General waste in a pull-out kitchen bin goes into this container: at least 18 litres, 11.5 kg, with an opening at least 150 mm both ways. Heights are from the cabinet floor, other sizes from the container's centre. It stands on 5 mm cross wires with their tops at 25 mm, lying 79.5 mm before and behind the centre and 92.5 mm before it; lengthwise wires below reach up to 20 mm. The frame's top bars end at 443 mm, with inner faces 111 mm away at both sides and in front. They must not carry the weight, though the floor sinks 2 mm. Lower down, a band crosses the front from 224 to 244 mm with its inner face 109 mm away, and below 44 mm the frame's uprights and floor rails close in to 105.4 mm at both sides. A second container's rim begins 122 mm behind the centre. The height limit is 540 mm. People lift it out by its sides and wash it. 60,000 a year.

Injection moulding suits 60,000 a year, and polypropylene stands up to washing. The wall is 2 mm with 1° draft, and this taper clears the band, the uprights and the floor rails by 2.4 mm or more.

The body is 220 mm wide at its widest below the collar, which leaves about 1 mm to the bars. Above them it steps out to a collar whose underside is at 446 mm, 3 mm clear, so the weight stays on the wires. The rim is 238 mm square at 485 mm. Inside, 209 x 209 x 458 mm gives 20 litres. Being square, it seats any way round.

A foot ring, 149 mm square and 4 mm high, drops between the two main wires with 2.5 mm of play and stops 1 mm above the lengthwise ones.

On both sides the collar's underside rises in an arch, 148 mm wide and 21 mm high, with a 4 mm ledge for the fingertips. The arches open downward, so the mould needs no side cores. A turned-down lip stiffens the rim, with three thin gussets under it at front and back.

CAD program (CadQuery, mm):

```python
"""Front bucket."""

from math import radians, tan
import cadquery as cq

HEIGHT = 485
RIM_W = 238
RIM_R = 15
FRONT_L = RIM_W
FRONT_ARCH = 148
ARCH_RISE = 21
WALL, DRAFT = 2, 1
FLOOR_Z, FLOOR_R = 25, 10  # the floors stand on the cross wires
COLLAR_H = 39
COLLAR_INSET = 4
BODY_INSET, BODY_R = 9, 12
LIP_H, LIP_T = 9, 1.6
EDGE_R, ROOT_R = 1, 0.5
GUSSET_PITCH, GUSSET_T, GUSSET_DROP = 77, 1.2, 9
RING_H, RING_T, RING_R, RING_PLAY = 4, 1.5, 8, 2.5  # the foot ring drops between two cross wires, which key the bucket
STEP_Z = HEIGHT - COLLAR_H
FRONT_Y = FRONT_L / 2
UPRIGHT_Y = (33, 406)
BAND_Z = 234
WIRE_D = 5
WIRE_OFFSET = 6.5  # from the middle of the frame's front upright to the cross wires before and behind it; UPRIGHT_Y counts from the rim's front edge
FRONT_BAY = 2 * (FRONT_Y - UPRIGHT_Y[0] - WIRE_OFFSET)
SLOPE = tan(radians(DRAFT))


def tapered_box(length, inset, radius, top, bottom, draft=DRAFT):
    """A round-cornered prism that stands inset from the rim at its top and narrows downward."""
    sections = []
    for z in (top, bottom):
        side = inset + (top - z) * tan(radians(draft))
        section = cq.Sketch().rect(RIM_W - 2 * side, length - 2 * side).vertices().fillet(radius)
        sections.append(section.moved(cq.Location(cq.Vector(0, 0, z))))
    return cq.Workplane("XY").placeSketch(*sections).loft(ruled=True)


def bucket_form(length, arch, depth):
    """Body and collar as a solid, taken depth under the outer skin."""
    arch_r = (arch ** 2 / 4 + ARCH_RISE ** 2) / (2 * ARCH_RISE)
    arch_cut = (
        cq.Workplane("YZ")
        .center(0, STEP_Z + ARCH_RISE - arch_r)
        .circle(arch_r + depth)
        .extrude(RIM_W, both=True)
    )
    return (
        tapered_box(length, COLLAR_INSET + depth, RIM_R - COLLAR_INSET - depth, HEIGHT, STEP_Z + depth)
        .cut(arch_cut)
        .union(tapered_box(length, BODY_INSET - COLLAR_H * SLOPE + depth, BODY_R - depth, HEIGHT, FLOOR_Z + depth))
        .edges("<Z")
        .fillet(FLOOR_R - depth)
        # both edges of the step between collar and body
        .faces()
        .filter(lambda f: f.normalAt().z < -0.5 and f.Center().z > BAND_Z)
        .edges()
        .filter(lambda e: e.Length() > BODY_INSET)
        .fillet(EDGE_R)
    )


def gussets(length):
    # three drafted ribs under the lip of each cross wall
    y_out, y_in = length / 2 - LIP_T / 2, length / 2 - COLLAR_INSET - WALL / 2
    top, bottom = HEIGHT - WALL / 2, HEIGHT - LIP_H - GUSSET_DROP
    ribs = (
        cq.Workplane("XY", origin=(0, 0, top))
        .rarray(GUSSET_PITCH, 1, 3, 1)
        .rect(GUSSET_T, length)
        .extrude(bottom - top, taper=DRAFT)
    )
    outline = (
        cq.Workplane("YZ")
        .polyline([(y_in, bottom), (y_out, HEIGHT - LIP_H), (y_out, top), (y_in, top)])
        .close()
        .extrude(RIM_W / 2, both=True)
        .mirror("XZ", union=True)
    )
    return ribs.intersect(outline)


length = FRONT_L
arch = FRONT_ARCH
bay = FRONT_BAY

lip_z, ring_z = HEIGHT - LIP_H, FLOOR_Z - RING_H
ring_inset = (length - bay + WIRE_D) / 2 + RING_PLAY

# turned-down lip
shell = (
    tapered_box(length, LIP_H * SLOPE, RIM_R, HEIGHT, lip_z, -DRAFT)
    .cut(tapered_box(length, LIP_T + 2 * LIP_H * SLOPE, RIM_R - LIP_T, HEIGHT - WALL, lip_z, -DRAFT))
    .union(bucket_form(length, arch, 0))
)

# foot ring; it also keeps the gate, which is trimmed to 1 mm, off the ground
shell = (
    shell
    .union(tapered_box(length, ring_inset, RING_R, FLOOR_Z, ring_z))
    .cut(tapered_box(length, ring_inset + RING_T, RING_R - RING_T, FLOOR_Z, ring_z, -DRAFT))
)

# roots of the foot ring and of the groove behind the lip
ring_x, ring_y = RIM_W / 2 - ring_inset + 1, length / 2 - ring_inset + 1
ring_roots = cq.selectors.BoxSelector((-ring_x, -ring_y, FLOOR_Z - 0.1), (ring_x, ring_y, FLOOR_Z + 0.1))
groove = cq.selectors.BoxSelector(
    (-RIM_W, -length, HEIGHT - WALL - 0.1), (RIM_W, length, HEIGHT - WALL + 0.1)
)
shell = shell.edges(ring_roots + groove).fillet(ROOT_R)

shell = (
    shell
    .union(gussets(length))
    .cut(bucket_form(length, arch, WALL))
    .edges(">Z")
    .fillet(EDGE_R)
)

result = shell
```
